Behind the cell holder of a small robot sits a block that keeps it from sliding out. Teachers remove it at every cell change, with one hand tool. Datum: the deck's top face, at the middle of the holder's rear face; distances are rearward.
- The deck has two sockets, 1.4 mm deep, at 4.75 mm and 12 mm to either side. The left one is round, 7.2 mm; the right one is 7.2 mm by 7.8 mm, longer sideways.
- An M3 x 8 screw comes up through a 1.6 mm floor in each socket.
- The deck's edge is 11.25 mm back at the middle.
- The holder's leads cross above, from 14 mm up.
- In a collision the holder pushes rearward with 5 N.
- The holder needs a little play, so that it goes in by hand.
- 100 a year, used indoors.

Frequent removal settles the threads: screws driven again and again into bare PLA would wear it out. So each screw runs in a brass heat-set insert, 6 mm long, in a hole 8 mm deep that leaves room for the screw's tip.

The block is 33 mm wide, 9 mm deep and 12 mm high, with round ends. It stays under the leads and inside the deck's edge, and leaves 0.25 mm to the holder. A push of 5 N at its top is 60 N mm. Over half its depth, 4.5 mm, that pulls about 7 N on each screw.

Two spigots, 7 mm across and 1.4 mm long, drop into the deck's sockets and take the push sideways, so it doesn't shear the screws. They leave 1.5 mm of wall round the inserts.

It is printed in PLA with its top on the bed and the spigots up, which needs no support.

The part in build123d (millimetres):

```python
"""Battery stop. Its top lies on z = 0, and the spigots point up"""

from build123d import *

INSERT_D = 4
LEAD_IN = 0.4
SPIGOT_L = 1.4
HOLDER_X = 33
HOLDER_W = 31.5
BAY_PLAY = 0.25
STOP_T, STOP_H, STOP_Y, STOP_SPIGOT_D, STOP_HOLE_L = 9, 12, 12, 7, 8
STOP_X = HOLDER_X + HOLDER_W / 2 + BAY_PLAY + STOP_T / 2
STOP_SCREWS = [(STOP_X, y) for y in (-STOP_Y, STOP_Y)]

with BuildPart() as stop:
    with BuildSketch():
        SlotCenterToCenter(2 * STOP_Y, STOP_T, rotation=90)
    extrude(amount=STOP_H)
    chamfer(stop.edges().group_by(Axis.Z)[0], LEAD_IN)
    with BuildSketch(Plane.XY.offset(STOP_H)):
        with GridLocations(0, 2 * STOP_Y, 1, 2):
            Circle(STOP_SPIGOT_D / 2)
    extrude(amount=SPIGOT_L)
    chamfer(stop.edges().group_by(Axis.Z)[-1], LEAD_IN)
    with Locations(*[(0, y, STOP_H + SPIGOT_L) for _, y in STOP_SCREWS]):
        CounterSinkHole(INSERT_D / 2, INSERT_D / 2 + LEAD_IN / 2, STOP_HOLE_L, counter_sink_angle=90)

result = stop.part
```
